- Carries the idler of the roller chain that turns four lifting screws in a warehouse vehicle, and sets the chain's tension.
- Datum: the idler's axis when the chain is new, at the surface of an 8 mm steel bed.
- The idler has a ball bearing with a 10 mm bore. The bearing's lower face is 19.7 mm above the bed, the chain's middle 25.7.
- Moving the idler rearward tightens the chain. Wear must be taken up by two links, which needs about 22 mm.
- Pull: about 0.9 kN forward at full motor torque.
- The bed has two tapped M8 holes for the clamping screws, 33 mm either side of the axis and 16 mm ahead of it.
- Room: 190 mm between the screw housings, but only 122 mm between the heads of two bed screws that stand 23 mm ahead of the axis; 80 mm ahead of the axis, and 20 mm up to the chain's plates.
- Set by hand at assembly and at service; 200 a year.

Tension changes rarely, so a plate that slides on two slots and is clamped does the job without an adjusting screw.

The plate is 12 mm S235, laser-cut, 96 x 76 mm. Its thickness gives an M10 thread for the idler's screw, tapped straight into the plate; a spacer makes up the rest of the height below the bearing.

The slots lie ahead of the idler, 33 mm either side, and are 9 mm wide for M8 screws. Each lets its screw travel 24 mm. With a new chain the screws stand 2 mm from one end, which leaves 22 mm of take-up and a little slack for fitting the chain.

Two M8 screws at about 15 kN each hold by friction: 30 x 0.15 = 4.5 kN against a pull of 0.9. The plate is plated after tapping.

The model, in FreeCAD:

```python
"""Tensioner plate."""

import FreeCAD as App
import Part
from FreeCAD import Vector

SIDES = (1, -1)  # right, left
CLEAR = {3: 3.4, 4: 4.5, 5: 5.5, 6: 6.6, 8: 9, 10: 11, 12: 13.5}
IDLER_Y = 182
IDLER_M = 10
TENSIONER, TENSIONER_AHEAD, TENSIONER_T, TENSIONER_SLOT, TENSIONER_SLOT_Y = (96, 76), 18, 12, 24, 26
TENSIONER_SCREWS = [(s * 33, IDLER_Y + 16) for s in SIDES]


def make_slot(x, y, length, width, depth):
    """A slot along y, with length between the centres of its ends."""
    r = width / 2
    low, high = y - length / 2, y + length / 2
    a, b = Vector(x + r, low, 0), Vector(x + r, high, 0)
    c, d = Vector(x - r, high, 0), Vector(x - r, low, 0)
    wire = Part.Wire([
        Part.LineSegment(a, b).toShape(),
        Part.Arc(b, Vector(x, high + r, 0), c).toShape(),
        Part.LineSegment(c, d).toShape(),
        Part.Arc(d, Vector(x, low - r, 0), a).toShape(),
    ])
    return Part.Face(wire).extrude(Vector(0, 0, depth))


def make_tensioner_plate():
    width, height = TENSIONER
    plate = Part.makeBox(width, height, TENSIONER_T,
                         Vector(-width / 2, TENSIONER_AHEAD - height / 2, 0))
    corners = [e for e in plate.Edges if e.BoundBox.ZLength > TENSIONER_T / 2]
    plate = plate.makeFillet(6, corners)
    cuts = [make_slot(x, TENSIONER_SLOT_Y, TENSIONER_SLOT, CLEAR[8], TENSIONER_T)
            for x, _ in TENSIONER_SCREWS]
    cuts.append(Part.makeCylinder(IDLER_M / 2, TENSIONER_T))
    return plate.cut(cuts)


result = make_tensioner_plate()
Part.show(result)
```
